Outer weather panel for the sloping shoulder of a crop robot's arch, between its wall and its roof.

- It lies on two hoops, each 50 mm deep along the robot, with centres 1,556 mm apart. Their outer line is a 288 mm flat at 45°, then a 45° bend of 282.5 mm outside radius at each end, then the vertical wall and the level roof.
- M5 threads in the hoops, 790 mm from mid-length: on the flat, 118 mm either side of its middle; on the wall, 24 mm past the bend; on the roof, 23 mm past it.
- Rails between the hoops have M5 nuts 28 mm past the bend on the wall and 23 mm past it on the roof. Along: 0, ±391, ±722; wall also ±273.
- The wall panel, 1.5 mm thick, is already in place; the roof panel follows.
- Rain must run off outside. Hands touch the edges.
- 80 a year.

The panel has to turn 90° in all. Rolling two 282.5 mm bends into a sheet 1.6 m long is slow, so I fold it instead: four bends of 22.5° (the lower two are 22.1° and then 22.9°, which sets the lower lap out), with flat strips 216 mm wide cutting across the hoops' bends. These strips pass up to 21.5 mm inside the hoops' outer line, so they run only between the hoops. The flat and the two edge strips run the full 1,604 mm and lie on them.

Each edge ends in a 44 mm lap. The lower one is set out by 1.5 mm and covers the wall panel; the upper one lies on the hoops, under the roof panel. Both laps then shed water downward. The ends of the 216 mm strips have no lap: they stop 0.5 mm short of the hoops' sides, and further off at the folds, where the hoops' corners are rounded. Rain would run in there, so these four ends take a bead of sealant against the hoops at assembly, as do the laps and the screws.

1.5 mm 5052 folds without cracking and needs only powder coating. It is laser-cut with 5.5 mm holes for the M5 screws. The open edges are broken by 0.3 mm by hand, since people touch them.

The part in CadQuery (millimetres):

```python
"""Shoulder skin. z = 0 lies on the hoops' shoulders, and x points down them. It cuts across the hoops' bends; it laps under the roof and over the wall, so that rain runs off."""

import math
import cadquery as cq

HOOP_W, HOOP_DEPTH, HOOP_R, HOOP_Y = 65, 50, 250, 778
HOOP_OUT, HOOP_TOP, HOOP_CUT, HOOP_BEND = 621, 1928, 350, 45  # HOOP_CUT: how far each shoulder cuts the corner
HOOP_X, HOOP_Z = HOOP_OUT - HOOP_W / 2, HOOP_TOP - HOOP_W / 2
HOOP_TANGENT = HOOP_R * math.tan(math.radians(HOOP_BEND / 2))
SHOULDER_FLAT, ROOF_FLAT = HOOP_CUT * math.sqrt(2) - 2 * HOOP_TANGENT, 2 * (HOOP_X - HOOP_CUT - HOOP_TANGENT)
WALL_TOP = HOOP_Z - HOOP_CUT - HOOP_TANGENT
BAY = HOOP_Y - HOOP_DEPTH / 2  # half the clear length between the hoops
UPPER_RAIL_Z = 1414
ROOF_RAIL_X = 112
SKIN_ROW = (-722, -391, -273, 0, 273, 391, 722)
SKIN_SHORT_ROW = (-722, -391, 0, 391, 722)
SKIN_T, SKIN_HALF, SKIN_HOOP_Y, SKIN_HOOP_Z = 1.5, 802, 790, (1122, 1418)
SKIN_LAP = 44
SHOULDER_SCREW = 118
EDGE_BREAK = 0.3  # on cut edges that a hand meets: long folded sheets are brushed by hand, flat ones and milled pieces chamfered, small ones tumbled
Z = cq.Vector(0, 0, 1)
CLEAR = {3: 3.4, 4: 4.5, 5: 5.5, 6: 6.6, 8: 9, 10: 11}  # ISO 273 medium


def sin(angle):
    return math.sin(math.radians(angle))


def cos(angle):
    return math.cos(math.radians(angle))


def where(place, point=(0, 0, 0)):
    return (place * cq.Location(point)).toTuple()[0]


def beside(points, gap):
    """The same line, moved to its left."""
    at, moved = [cq.Vector(*p) for p in points], []
    legs = [(b - a).normalized() for a, b in zip(at, at[1:])]
    for k, here in enumerate(at):
        before, after = legs[max(k - 1, 0)], legs[min(k, len(legs) - 1)]
        left = Z.cross(before + after).normalized()
        there = here + left * (gap / left.dot(Z.cross(before)))
        moved.append((there.x, there.y))
    return moved


def folded(points, t, half):
    """Bent sheet that lies to the left of a line in x and z that turns right; inside radii are one thickness."""
    far = beside(points, t)
    sheet = cq.Workplane("XZ", origin=(0, half, 0)).polyline(points + far[::-1]).close().extrude(2 * half)
    for radius, bends in ((t, points[1:-1]), (2 * t, far[1:-1])):
        for x, z in bends:
            sheet = sheet.edges(cq.selectors.NearestToPointSelector((x, 0, z))).fillet(radius)
    return sheet


def plate(x0, x1):
    """A flat piece of the skin's full length, with rounded corners."""
    return (
        cq.Workplane("XY")
        .box(x1 - x0, 2 * SKIN_HALF, SKIN_T, centered=(False, True, False))
        .edges("|Z")
        .fillet(2)
        .translate((x0, 0, 0))
    )


chord = (2 * HOOP_R + HOOP_W) * sin(HOOP_BEND / 2)
edge = cq.Location(
    (SHOULDER_FLAT / 2 + chord * cos(HOOP_BEND / 2), 0, -chord * sin(HOOP_BEND / 2)), (0, 1, 0), HOOP_BEND
)
wall = edge * cq.Location((0, 0, SKIN_T))
roof = cq.Location((0, 0, 0), (0, 0, 1), 180) * edge
ends = (-SKIN_HOOP_Y, SKIN_HOOP_Y)
upper, lower = (
    [(p[0], p[2]) for p in (where(lap), where(lap, (SKIN_LAP, 0, 0)))] for lap in (roof, wall)
)

skin = folded(
    [*upper[::-1], (-SHOULDER_FLAT / 2, 0), (SHOULDER_FLAT / 2, 0), *lower], SKIN_T, BAY - 0.5
).union(plate(2 - SHOULDER_FLAT / 2, SHOULDER_FLAT / 2 - 2))
for lap in (wall, roof):
    skin = skin.union(cq.Workplane(obj=plate(2, SKIN_LAP).val().moved(lap)))

# the open cut edges, on both faces; the ends of the folded part lie between the hoops
skin = (
    skin.edges()
    .filter(lambda e: e.Length() > 2 * BAY or (abs(e.Center().y) > BAY and e.Length() > SKIN_T + 0.1))
    .chamfer(EDGE_BREAK)
)

skin = skin.cut(
    cq.Workplane("XY")
    .rarray(2 * SHOULDER_SCREW, 2 * SKIN_HOOP_Y, 2, 2)
    .circle(CLEAR[5] / 2)
    .extrude(SKIN_T)
)
for lap, screws in (
    (wall, [(WALL_TOP - UPPER_RAIL_Z, y) for y in SKIN_ROW] + [(WALL_TOP - SKIN_HOOP_Z[1], y) for y in ends]),
    (roof, [(ROOF_FLAT / 2 - ROOF_RAIL_X, y) for y in SKIN_SHORT_ROW + ends]),
):
    skin = skin.cut(cq.Workplane(cq.Plane(lap)).pushPoints(screws).circle(CLEAR[5] / 2).extrude(SKIN_T))

result = skin
```
